A soft cable boot needs a rigid inside that screws onto a fibre plug and grips the cable. Sizes are in mm behind the collar that carries the plug's thread.
- Plug's thread: right-hand, 60°, pitch 1.5, Ø7.0 over Ø6.0, ending at 4.9; a crest 0.3 wide crosses the +y side at 0.9.
- Behind it a nozzle Ø5.2 runs to 7.3 and tapers to Ø4.3 at 8.3.
- Yarn strands 0.18 thick lie across the thread. On the nozzle, jacket and yarn make a pack 0.5 thick, to be gripped.
- The soft boot is moulded round this piece, inside Ø11.2 with flats 9.5 apart. It must not turn or pull off.
- When tight, the boot's flats must line up with the plug's, with some tightening left.
- Pull 66 N; 33 N sideways at 16.9.
- The maker's moulds have no unscrewing cores.
- 100,000 a year.

A clamp must not stretch, so the core is PBT-GF30. It is moulded with a plain 6.3 mm bore, and the thread is then cut on a lathe, because the moulds cannot unscrew one. The lathe's jaws hold the flats, which times the thread to them.

The thread is 0.15 mm clear of the plug's all round, so it pinches the 0.18 mm strands that wave through it. Behind it a hollow cylinder and cone follow the nozzle at 0.4 mm and squeeze the 0.5 mm pack.

The front edge lies at 0.2 mm when the flats are in line. That leaves 0.2 / 1.5 x 360 = 48° of tightening before it meets the collar.

Outside, flats 8.3 mm apart key the soft boot against turning. A step from 8.8 to 9.4 mm across stops it pulling off backwards. The price of the flats is a wall of only 0.5 mm over the thread's root, which their draft thins to 0.47 mm at the thread's rear end.

The model, in FreeCAD:

```python
"""Boot core. Its thread is timed to its flats, so that the boot tightens in line with the plug.

The axis is x, the cable leaves toward +x, and the rear face of the plug's collar is at x = 15.9."""

import math
import FreeCAD as App
import Part
from FreeCAD import Vector

DRAFT = 0.5
THREAD_D, THREAD_PITCH, THREAD_DEPTH, THREAD_CREST = 7, 1.5, 0.5, 0.3
THREAD_X = 15.3
THREAD_TURNS = 4
NOZZLE_D, CONE_X, CONE_TIP_D, PUSH_END = 5.2, 23.2, 4.3, 24.2  # jacket and yarn are clamped on this nozzle and its cone
BOOT_X = 16.1
CORE_L, CORE_D, CORE_T, CORE_EDGE = 7, 9.4, 8.3, 0.3
CORE_NECK_D, CORE_NECK_L, CORE_NOSE_D = 8.8, 1.2, 7.4
CLAMP_X, CLAMP_LEAD, CLAMP_GAP = 21.8, 0.4, 0.4  # with the boot's flats in line, 0.5 of jacket and yarn is squeezed to this gap
YARN_GAP = 0.15
CORE_END = BOOT_X + CORE_L
NUT_D = THREAD_D + 2 * YARN_GAP
NUT_BORE = NUT_D - 2 * THREAD_DEPTH
FLANK = math.tan(math.radians(30))
NUT_ROOT = THREAD_CREST + 2 * YARN_GAP * FLANK
OVERCUT = 0.1


def across(x):
    """The plane square to the axis at x, facing the cable."""
    return App.Placement(Vector(x, 0, 0), App.Rotation(Vector(1, 1, 1), 120))  # its own x runs along y


def revolved(points):
    """The outline of points (x, radius), turned about the plug's axis."""
    outline = [Vector(x, r, 0) for x, r in points]
    face = Part.Face(Part.makePolygon(outline + outline[:1]))
    return face.revolve(Vector(0, 0, 0), Vector(1, 0, 0), 360)


def thread_turns(start, turns, r_root, w_root, r_mouth):
    """Turns of a right-hand 60 degree groove, one solid each; the first begins on +y at x = start."""
    w_mouth = w_root + 2 * abs(r_mouth - r_root) * FLANK
    helix = Part.Wire(Part.makeHelix(THREAD_PITCH, THREAD_PITCH, r_root))
    profile = Part.makePolygon([
        Vector(r_root, 0, -w_root / 2),
        Vector(r_mouth, 0, -w_mouth / 2),
        Vector(r_mouth, 0, w_mouth / 2),
        Vector(r_root, 0, w_root / 2),
        Vector(r_root, 0, -w_root / 2),
    ])
    turn = helix.makePipeShell([profile], True, True)
    return [turn.transformed(across(start + k * THREAD_PITCH).toMatrix()) for k in range(turns)]


def nozzle(x, above=0):
    """From x to its tip, the points (x, radius) that lie so far above the plug's nozzle."""
    return [(x, NOZZLE_D / 2 + above), (CONE_X, NOZZLE_D / 2 + above), (PUSH_END, CONE_TIP_D / 2 + above)]


def core_side(neck, body):
    """The points (x, half size) along the neck and the drafted body, with the chamfer at the body's end."""
    step = BOOT_X + CORE_NECK_L
    slope = math.tan(math.radians(DRAFT))
    end = body / 2 - (CORE_END - step) * slope
    return [
        (BOOT_X, neck / 2),
        (step, neck / 2),
        (step, body / 2),
        (CORE_END - CORE_EDGE, end + CORE_EDGE * slope),
        (CORE_END, end - CORE_EDGE),
    ]


def boot_core_outside():
    """Flats key the core against turning in the boot, and the step behind its neck against pulling out."""
    barrel = revolved([(BOOT_X, 0), *core_side(CORE_NECK_D, CORE_D), (CORE_END, 0)])
    barrel = barrel.rotated(Vector(0, 0, 0), Vector(1, 0, 0), 90)  # the flats cut its seam away
    # the neck and the body share their flats' thickness at the step
    top = [p for i, p in enumerate(core_side(CORE_T, CORE_T)) if i != 2]
    bottom = [(x, -z) for x, z in reversed(top)]
    outline = [Vector(x, -CORE_D, z) for x, z in top + bottom]
    flats = Part.Face(Part.makePolygon(outline + outline[:1])).extrude(Vector(0, 2 * CORE_D, 0))
    nose_tip = CORE_NOSE_D / 2 - (PUSH_END - CORE_END) * math.tan(math.radians(5))
    nose = revolved([(CORE_END, 0), (CORE_END, CORE_NOSE_D / 2), (PUSH_END, nose_tip), (PUSH_END, 0)])
    return barrel.common(flats).fuse(nose)


def boot_core_blank():
    """The boot core as moulded, before its thread is cut; its bore and hollow cone are the clamp's outer jaw."""
    bore = [(BOOT_X, NUT_BORE / 2), (CLAMP_X - CLAMP_LEAD, NUT_BORE / 2), *nozzle(CLAMP_X, CLAMP_GAP)]
    return boot_core_outside().cut(revolved([(BOOT_X, 0), *bore, (PUSH_END, 0)]))


core = boot_core_blank()
for turn in thread_turns(THREAD_X, THREAD_TURNS, NUT_D / 2, NUT_ROOT, NUT_BORE / 2 - 2 * OVERCUT):  # cut, as the shop's moulds have no unscrewing core
    core = core.cut(turn)

result = core
Part.show(result)
```
